Design the pinion on a worm gearmotor that swings a robot's climbing arms; 20 a year.

Everything is measured from the gearmotor's face. The 10 mm shaft ends at 23.5 mm. Its 3 mm wide key runs from 7 to 21.5 mm and stands 6.2 mm from the shaft's axis. The driven gear has 42 teeth of module 1.25 and 20° pressure angle, lies between 11.5 and 23.5 mm, and has its axis 37.5 mm away. A 45 mm flange on that gear's axis fills the space from 6 to 11.5 mm, so keep clear of it. Stay at least 6 mm off the gearmotor.

A friction limiter caps the torque at the driven gear at 32 N m, in both directions and with shocks. The chassis is dry and the speed about 14 rpm.

At 37.5 mm centres the pinion gets 18 teeth, just enough to avoid undercut. The limiter's 32 N m becomes 32 × 18 / 42 = 13.7 N m here, a tooth force of 1,219 N. Across 12 mm of face, with a form factor of 0.31, the teeth see about 260 N/mm². That calls for quenched and tempered 42CrMo4, turned and hobbed.

The teeth fill the driven gear's plane. An 18 mm hub reaches back 5.5 mm towards the gearmotor, passes the flange with 6 mm to spare, and brings the length to 17.5 mm. The whole key then works, at 2,740 N / (14.5 × 1.2) = 158 N/mm².

The keyway is broached to 6.4 mm from the axis, which leaves 2.4 mm of hub outside its corners. An M3 set screw in the hub, a quarter turn from the keyway, only stops the pinion from sliding.

CAD program (FreeCAD, mm):

```python
"""Flipper pinion. z = 0 is the toothed end, 23.5 mm from the gearmotor's face; z points towards the gearmotor."""

import math
import FreeCAD as App
import Part
from FreeCAD import Vector

BACK = Vector(0, 1, 0)
UP = Vector(0, 0, 1)
BACKLASH = 0.1

module, teeth, width, bore, hub, length = 1.25, 18, 12, 10, 18, 17.5
key = (3, 6.4)
set_screw = 3


def polar(radius, angle):
    return Vector(radius * math.cos(math.radians(angle)), radius * math.sin(math.radians(angle)), 0)


def arc(points):
    return Part.Arc(*points).toShape()


def spur_outline():
    """Involute teeth of 20 degrees, with a gap on +x."""
    pitch, angle, step = module * teeth / 2, math.radians(20), 360 / teeth
    base, root, tip = pitch * math.cos(angle), pitch - 1.25 * module, pitch + module

    def involute(a):
        return math.tan(a) - a

    def half(r):
        return math.degrees((math.pi * module / 2 - BACKLASH) / (2 * pitch)
                            + involute(angle) - involute(math.acos(min(1, base / r))))

    radii, edges = (base, (base + tip) / 2, tip), []
    for k in range(teeth):
        mid = (k + 0.5) * step
        start, end = mid - half(base), mid + half(base)
        edges += [
            Part.LineSegment(polar(root, start), polar(base, start)).toShape(),
            arc([polar(r, mid - half(r)) for r in radii]),
            arc([polar(tip, mid + side * half(tip)) for side in (-1, 0, 1)]),
            arc([polar(r, mid + half(r)) for r in reversed(radii)]),
            Part.LineSegment(polar(base, end), polar(root, end)).toShape(),
            arc([polar(root, a) for a in (end, mid + step / 2, mid + step - half(base))]),
        ]
    return Part.Face(Part.Wire(edges))


part = spur_outline().extrude(UP * width)
part = part.fuse(Part.makeCylinder(hub / 2, length - width, Vector(0, 0, width)))
part = part.cut(Part.makeCylinder(bore / 2, length + 2, Vector(0, 0, -1))).removeSplitter()

# Both ends of the bore and the rim of the hub
rims = [e for e in part.Edges
        if e.CenterOfMass.z > length - 0.01 or abs(e.Length - math.pi * bore) < 0.01]
part = part.makeChamfer(0.3, rims)

keyway = Part.makeBox(key[1], key[0], length, Vector(0, -key[0] / 2, 0))
part = part.cut(keyway)

# The thread stands at its major diameter
set_screw_hole = Part.makeCylinder(set_screw / 2, hub / 2 + 1, Vector(0, 0, (width + length) / 2), BACK)
part = part.cut(set_screw_hole)

result = part.removeSplitter()
Part.show(result)
```
